The pilot's camera of a drone, 140 g and 84 x 88 x 28 mm, hangs ahead of a level crossbar of 25 mm tube. Taking the bar's axis as datum, two saddles 16 mm either side of the camera's middle offer flat seats 15.5 mm below it with vertical M6 screws, and the camera's back must stand upright 103 mm ahead, with M3 threads 18 mm either side of its middle, 37.5 and 65.5 mm below the bar, and a lead leaving between them. The rotors have two blades each and hover at about 1,250 rpm with an empty tank and 1,700 with a full one, and reach 2,550 at full thrust. Spray is constant, and the need is 300 a year.

One bend links a level seat to an upright face, so this is an angle cut by laser from 2.5 mm 5052-H32, folded with a 2.5 inside radius, tumbled and anodised. 5052 folds at that radius without cracking.

It is 56 wide, enough for the screws of both saddles and of the camera. The arm is 117 long, 14 past the bar's axis, and the face drops 62. Four 3.4 holes hold the camera, and a 14 hole between them passes its lead.

Strength is no issue at 140 g; shake is. As a cantilever of about 100 mm the arm gives some 15 N/mm, on which 140 g right at its end would swing at roughly 50 Hz. But the camera's middle lies 14 ahead of the face and 27 below the arm, and the camera tilts as it swings, which brings it down to about 38 Hz. The rotors excite once a turn at 21 to 42 Hz, and their blades at 42 to 85 Hz. So the bracket as drawn resonates in flight. Before it is made, the arm needs a flange 15 deep folded down along each side, ending 8 short of the face; that lifts it past 100 Hz, above the blades. The picture still has to be tested in flight.

The part in OpenSCAD (millimetres):

```openscad
// Camera bracket. The origin is the bend's outer corner, 103 ahead of the bar's axis and 15.5 below it; x runs back along the arm, y down the face, z across.

$fn = 96;

CLEAR_3 = 3.4;
CLEAR_6 = 6.6;
UPPER_BAR_HOLES = [-116, -84];
CAMERA_Y = -100;
CAMERA_SHEET = 2.5;
CAMERA_ARM = 102.9275;
CAMERA_DROP = 62;
CAMERA_BRACKET_W = 56;
CAMERA_SCREWS = [for (y = [22, 50], z = [-18, 18]) [y, z]];
eps = 0.1;


// Points of an arc about a centre.
function arc(centre, radius, start, end) =
    let (steps = $fn / 4)
    [for (i = [0 : steps])
        let (a = start + (end - start) * i / steps)
        centre + radius * [cos(a), sin(a)]];


// A sheet bent square at the origin, inside radius one thickness; its outer faces run along +x and +y.
module angle_section(first, second, thick) {
    bend = [2 * thick, 2 * thick];
    polygon(concat(
        arc(bend, 2 * thick, 180, 270),
        [[first, 0], [first, thick]],
        arc(bend, thick, 270, 180),
        [[thick, second], [0, second]]
    ));
}


// A cutter along +z through the sheet.
module drill(d) {
    translate([0, 0, -eps])
        cylinder(d = d, h = CAMERA_SHEET + 2 * eps);
}


module camera_bracket() {
    difference() {
        linear_extrude(height = CAMERA_BRACKET_W, center = true)
            angle_section(CAMERA_ARM + 14, CAMERA_DROP, CAMERA_SHEET);

        for (y = UPPER_BAR_HOLES)
            translate([CAMERA_ARM, 0, y - CAMERA_Y])
                rotate([-90, 0, 0])
                    drill(CLEAR_6);

        for (s = CAMERA_SCREWS)
            translate([0, s[0], s[1]])
                rotate([0, 90, 0])
                    drill(CLEAR_3);

        translate([0, 36, 0])
            rotate([0, 90, 0])
                drill(14);
    }
}


camera_bracket();
```
